The case holds a wheel drive's shaft, gears and motor, and is the fixed ring gear of its planetary stage. Peak output is 2 N m. Datum: output axis at x=y=0, z from the glass, mm.

- Bearings: two of 8 x 16 x 5, from z=13.5 and z=19.5.
- Carrier: 25.6 across, z=25.2 to 27.1.
- Planets: four, 15 teeth, module 0.6, 20°, orbit radius 9, z=27.1 to 32.2; sun 15 teeth.
- Worm wheel: 35.4 across, z=32.5 to 37.5.
- Worm: along y at x=-20, z=35, 8.4 across, ends at y=5.
- Motor: face y=-19, pilot 10 across and 2 long, M2.5 screws 8 each side.
- Lid: lands at z=32, top z=42; 2.2 mm screws (11.5,19.5), (16,-16), (-27,14.8), locating holes of 2.1 at (6,21.5), (19.8,-11).
- Base: posts end at z=30.2, radius 24, at 0°, 120°, 270°, 2.9 mm screws; floor opening 20.1 across, z=17 to 18.8.

120,000 yearly.

Bearings, ring gear and motor must share one axis system, so I put them in one piece. The ring needs 15 + 2 x 15 = 45 teeth. At 2 N m it holds back 1.5 N m at 13.5 mm radius, which is 28 N for each planet. Glass-filled nylon is stiff and strong enough to mould these teeth directly, though their wear needs a test.

Moulded bores don't hold a bearing fit. The seats are moulded 0.25 mm small a side and then bored to 15.95 mm, a light press. A 1 mm web parts them and stops both bearings.

Below the floor the boss is about 19.8 mm across, just inside the opening. A deck 1.8 mm thick carries lugs for the base's and the lid's screws, and two pegs that place the lid.

The worm lies in a round trough of 10.4 mm. The motor bolts to a wall 2 mm thick that rises to the lid's top. One slide in the mould forms the motor's holes.

The model, in CadQuery:

```python
"""Gear case. It is moulded with stock in the bearings' seats, which are then bored."""

import math
import cadquery as cq

WALL = 1.8
DRAFT = 0.75
PLAY = 0.1
BIG = (2.9, 9.5, 5.5, 2.4, 2.3, 6, 3.2)
SMALL = (2.2, 6.5, 4.2, 1.8, 1.75, 4.6, 2.4)
SMALL_HARD = (*SMALL[:4], 1.9, *SMALL[5:])  # a wider pilot in glass-filled nylon
COLLAR_T = 0.7
BEARING_D = 16
BEARING_W = 5
BEARING_Z = (13.5, 19.5)
CASE_SEAT = BEARING_D - 0.05
MODULE = 0.6
SUN_TEETH = 15
PLANET_TEETH = 15
RING_TEETH = SUN_TEETH + 2 * PLANET_TEETH
RING_TIP_R = MODULE * (RING_TEETH / 2 - 0.65)
BACKLASH, PRESSURE_ANGLE = 0.12, 20
CARRIER_Z = BEARING_Z[1] + BEARING_W + COLLAR_T
CARRIER_T = 1.9
PLANET_Z = CARRIER_Z + CARRIER_T
WORM_X = 20
WORM_Z = 35
MOTOR_Y = -19
MOTOR_BOSS = 10
MOTOR_SCREWS = 8
CASE_Z, CASE_R, CASE_BOSS_R, CASE_HALF, CASE_END_Y, CASE_WALL = 32, 19.8, 9.9, 12.5, 11.5, 1.6
LID_Z, MOTOR_WALL, TROUGH_Y = 42, 2, 7.5
MOUNT_R = 24
MOUNT_ANGLES = (0, 120, 270)
LID_SCREWS = [(11.5, 19.5), (16, -16), (-27, 14.8)]
LID_PEGS, PEG_D = [(6, 21.5), (19.8, -11)], 2
FAR = 120  # beyond any face


def polar(r, angle):
    return r * math.cos(math.radians(angle)), r * math.sin(math.radians(angle))


def posts(places, d, tip, root, draft=DRAFT):
    """Bosses, or the cores of holes: d across at the tip, wider by the draft toward the root."""
    long = abs(root - tip)
    wide = d / 2 + long * math.tan(math.radians(draft))
    cone = cq.Solid.makeCone(d / 2, wide, long, cq.Vector(0, 0, 0), cq.Vector(0, 0, math.copysign(1, root - tip)))
    return cq.Workplane("XY", origin=(0, 0, tip)).pushPoints(places).eachpoint(lambda loc: cone.moved(loc), True)


def turned(points):
    """Revolves a section of (radius, level) corners about z."""
    return cq.Workplane("XZ").polyline(points).close().revolve(360, (0, 0, 0), (0, 1, 0))


def along_y(d, x, z, y0, y1):
    return cq.Workplane("XZ", origin=(x, y0, z)).circle(d / 2).extrude(y0 - y1)


def gear_plan(teeth, pitch_r, root_r, tip_r, thin, level):
    """Involute teeth, the first on +x; thin is taken off each tooth at the pitch circle."""
    base_r = pitch_r * math.cos(math.radians(PRESSURE_ANGLE))

    def roll(r):
        a = math.acos(min(base_r / r, 1))
        return math.tan(a) - a

    def half(r):
        return math.degrees(math.pi / teeth / 2 - thin / pitch_r / 2 + roll(pitch_r) - roll(r))

    step, mid_r = 360 / teeth, (root_r + tip_r) / 2
    plan = cq.Workplane("XY", origin=(0, 0, level)).moveTo(*polar(root_r, -half(root_r)))
    for k in range(teeth):
        at = k * step
        if k:
            plan = plan.lineTo(*polar(root_r, at - half(root_r)))
        plan = (
            plan.threePointArc(polar(mid_r, at - half(mid_r)), polar(tip_r, at - half(tip_r)))
            .lineTo(*polar(tip_r, at + half(tip_r)))
            .threePointArc(polar(mid_r, at + half(mid_r)), polar(root_r, at + half(root_r)))
        )
    return plan.close()


MOUNTS = [polar(MOUNT_R, a) for a in MOUNT_ANGLES]

stock = 0.0

low, high = BEARING_Z
under, seat_r, floor = CASE_Z - WALL, CASE_SEAT / 2 - stock, high + BEARING_W
ring_r, trough_d = MODULE * RING_TEETH / 2, MOTOR_BOSS + 0.4
inside, lean = MOTOR_Y + MOTOR_WALL, (LID_Z - WORM_Z) * math.tan(math.radians(0.6))


def ears(places, width):
    """Lugs from the chamber's wall out to each place."""
    lugs = cq.Workplane("XY")
    for x, y in places:
        if x < -CASE_R:  # beside the worm's chamber
            foot_x, foot_y = x, CASE_END_Y - 1
        else:
            foot_x, foot_y = polar(CASE_R - 1, math.degrees(math.atan2(y, x)))
        long = math.hypot(x - foot_x, y - foot_y)
        angle = math.degrees(math.atan2(y - foot_y, x - foot_x))
        lug = (
            cq.Workplane("XY", origin=((x + foot_x) / 2, (y + foot_y) / 2, under))
            .slot2D(long + width, width, angle)
            .extrude(WALL)
        )
        lugs = lugs.add(lug)
    return lugs


above = cq.Workplane("XY", origin=(0, 0, CASE_Z)).box(FAR, FAR, FAR, centered=(True, True, False))
worm_room = (
    along_y(trough_d, -WORM_X, WORM_Z, MOTOR_Y, CASE_END_Y)
    .union(above)
    .intersect(
        cq.Workplane(cq.Plane((-WORM_X, (inside + TROUGH_Y) / 2, LID_Z), (1, 0, 0), (0, 0, -1)))
        .rect(2 * CASE_HALF, TROUGH_Y - inside + 2 * lean)
        .extrude(LID_Z - under + 1, taper=0.6)
    )
)

case = turned([(0, low), (CASE_BOSS_R - 0.1, low), (CASE_BOSS_R + 0.1, floor - WALL),
               (ring_r + 2.1, floor - WALL), (ring_r + 2.3, under), (0, under)])

# deck: round over the worm wheel, square along the worm
deck = (
    cq.Workplane("XY", origin=(-WORM_X, (MOTOR_Y + CASE_END_Y) / 2, under))
    .rect(2 * CASE_HALF, CASE_END_Y - MOTOR_Y)
    .extrude(WALL)
    .edges("|Z")
    .fillet(1)
    .union(cq.Workplane("XY", origin=(0, 0, under)).circle(CASE_R).extrude(WALL))
    .union(ears(MOUNTS + LID_SCREWS, BIG[5] + 1))
    .union(ears(LID_PEGS, PEG_D + 3))
)
case = case.union(deck)

# trough under the worm, and the motor's wall
trough = along_y(trough_d + 2 * CASE_WALL, -WORM_X, WORM_Z, MOTOR_Y, TROUGH_Y + CASE_WALL).cut(above)
wall_half = CASE_HALF - 1
wall_top = wall_half - (LID_Z - CASE_Z) / math.tan(math.radians(89))
motor_wall = (
    cq.Workplane("XZ", origin=(-WORM_X, MOTOR_Y, 0))
    .polyline([(-wall_half, CASE_Z), (wall_half, CASE_Z), (wall_top, LID_Z), (-wall_top, LID_Z)])
    .close()
    .extrude(-MOTOR_WALL - 1)
)
case = (
    case.union(trough)
    .union(motor_wall)
    .cut(worm_room)
    .cut(along_y(MOTOR_BOSS + PLAY, -WORM_X, WORM_Z, MOTOR_Y, inside + 1))
)
for s in (1, -1):
    case = case.cut(along_y(2.8, s * MOTOR_SCREWS - WORM_X, WORM_Z, MOTOR_Y, inside + 1))

# two bearing seats with a web between, the carrier's room and the ring gear
web_r, lead = CASE_SEAT / 2 - 1.3, 0.3 + stock
case = case.cut(
    turned([(0, low), (seat_r + lead, low), (seat_r, low + lead), (seat_r, low + BEARING_W), (web_r, low + BEARING_W), (web_r, high), (seat_r, high),
            (seat_r, floor - lead), (seat_r + lead, floor), (RING_TIP_R - 0.05, floor), (RING_TIP_R - 0.05, PLANET_Z - 0.3), (0, PLANET_Z - 0.3)])
)
case = case.cut(
    gear_plan(RING_TEETH, ring_r, RING_TIP_R, ring_r + 1.15 * MODULE, -BACKLASH / 2, PLANET_Z - 0.3)
    .extrude(CASE_Z - PLANET_Z + 0.3)
)
case = case.cut(cq.Workplane("XY", origin=(0, 0, under)).pushPoints(MOUNTS).circle(BIG[6] / 2).extrude(WALL))
case = case.union(posts(LID_SCREWS, SMALL[5], CASE_Z - 6, under + 1))

# pilot holes for thread-forming screws, with a lead-in; the draft leaves them at size in the middle of the screw's grip
pilot_d = SMALL_HARD[4] - 2 * (6 - SMALL_HARD[0]) * math.tan(math.radians(0.55))
case = case.cut(posts(LID_SCREWS, pilot_d, CASE_Z - 6, CASE_Z, 0.55))
case = case.cut(posts(LID_SCREWS, SMALL_HARD[4], CASE_Z - 0.4, CASE_Z, 40))
case = case.union(posts(LID_PEGS, PEG_D - 0.1, CASE_Z + WALL, CASE_Z, 1))

result = case
```
